Two crossed roller bearings lie one on the other in the steel head of a prosthetic knee. Your piece clamps their outer rings against the head's lip, for life, with about 2.8 kN.

From the head's open face as datum: the thread is M72 × 0.75, and the first outer ring, 71 mm outside and 61.6 mm inside, lies 2.3 mm deep. A flange of 65 mm diameter turns inside you. From 0.5 mm outside the face it widens to 66 mm, and you go on over it, since the bearing is in first. The housing turns past 0.5 mm outside the face, so nothing may stand proud. Other seats centre the bearings. It is tightened to 40 N m with a spanner from the open face, and must come off again for service. Expect grease, and a rocking load at every step. 200 a year.

Only 2.3 mm of depth is free, about three turns of thread, so the ring has to be strong for its size: 42CrMo4, bought quenched and tempered, turned and phosphated.

It fills the depth exactly and ends flush. The bore is 66.6 mm, which leaves 0.8 mm round the turning flange, passes over its 66 mm rim with 0.3 mm all round, and still puts about 2 mm of face on the bearing's outer ring. That leaves a section of 2.7 × 2.3 mm.

There is no room for a hexagon, and spanner holes in so narrow a face would be tiny, so twelve slots, 4 mm wide and 0.7 mm deep, run across the face. They share the 40 N m between many edges and leave 1.6 mm of ring below them. With a friction factor of 0.2 that torque gives 40 / (0.2 × 0.072) = 2.8 kN.

Friction alone wouldn't keep the ring from working loose under the rocking load. So both threads are cleaned of grease, and the ring goes in with a medium thread locker, applied sparingly so that none reaches the bearing. The spanner can still break it loose for service, but not with 40 N m. At about 10 N/mm² over π × 72 × 2.3 = 520 mm² of thread, the locker alone holds 520 × 10 × 0.036 = 190 N m, and with the tightening torque that makes about 230 N m. So the spanner needs twelve lugs and must be held down in the slots. Each lug then presses with 230 / (0.0347 × 12) = 550 N on 0.7 × 2.7 mm, or 290 N/mm², which the quenched and tempered 42CrMo4 bears.

The model, in build123d:

```python
"""Lock ring. Clamps the outer rings of both large bearings, one on the other, against the head's lip.
It goes in with a medium thread locker on degreased threads, which keeps it from working loose.
The head's open face lies at y = 11, and +y runs into the head."""

from build123d import *

MAIN_BEARING = (51.2, 71, 13.3, 22.3)
HEAD_THREAD = 72
LOCK_RING_BORE_R = 33.3
HEAD_Y = (11, 26.5)


def side_plane(y):
    """Across the knee axis, drawn in (x, z); it extrudes toward -y."""
    return Plane.XZ.offset(-y)


def outline(plane, points, grow=0.0):
    """A polygon; a third value rounds its corner."""
    with BuildSketch(plane) as sketch:
        Polygon(*(p[:2] for p in points), align=None)
        for p in points:
            if len(p) > 2:
                fillet(sketch.vertices().sort_by_distance(p[:2])[0], p[2])
        if grow:
            offset(amount=grow)
    return sketch.sketch


def chamfered(profile):
    """The corners of a half section, with its chamfers drawn out."""
    points = []
    for before, p, after in zip([profile[-1], *profile], profile, [*profile[1:], profile[0]]):
        here = Vector(p[:2])
        points += [tuple(here + (Vector(q[:2]) - here).normalized() * p[2])[:2] for q in (before, after)] if len(p) > 2 else [p]
    return points


def half_section(profile, plane=Plane.XY):
    """For a revolve about Y; on Plane.XZ, about Z."""
    return outline(plane, chamfered(profile))


LOCK_RING = [(LOCK_RING_BORE_R, HEAD_Y[0]), (HEAD_THREAD / 2, HEAD_Y[0]), (HEAD_THREAD / 2, MAIN_BEARING[2], 0.3), (LOCK_RING_BORE_R, MAIN_BEARING[2])]
LOCK_SLOT, LOCK_SLOTS = (4, 0.7), 12

with BuildPart() as lock:
    revolve(half_section(LOCK_RING), Axis.Y)
    with BuildSketch(side_plane(HEAD_Y[0])):  # spanner slots
        with PolarLocations(LOCK_RING_BORE_R, LOCK_SLOTS):
            Rectangle(8, LOCK_SLOT[0])
    extrude(amount=-LOCK_SLOT[1], mode=Mode.SUBTRACT)

result = lock.part
```
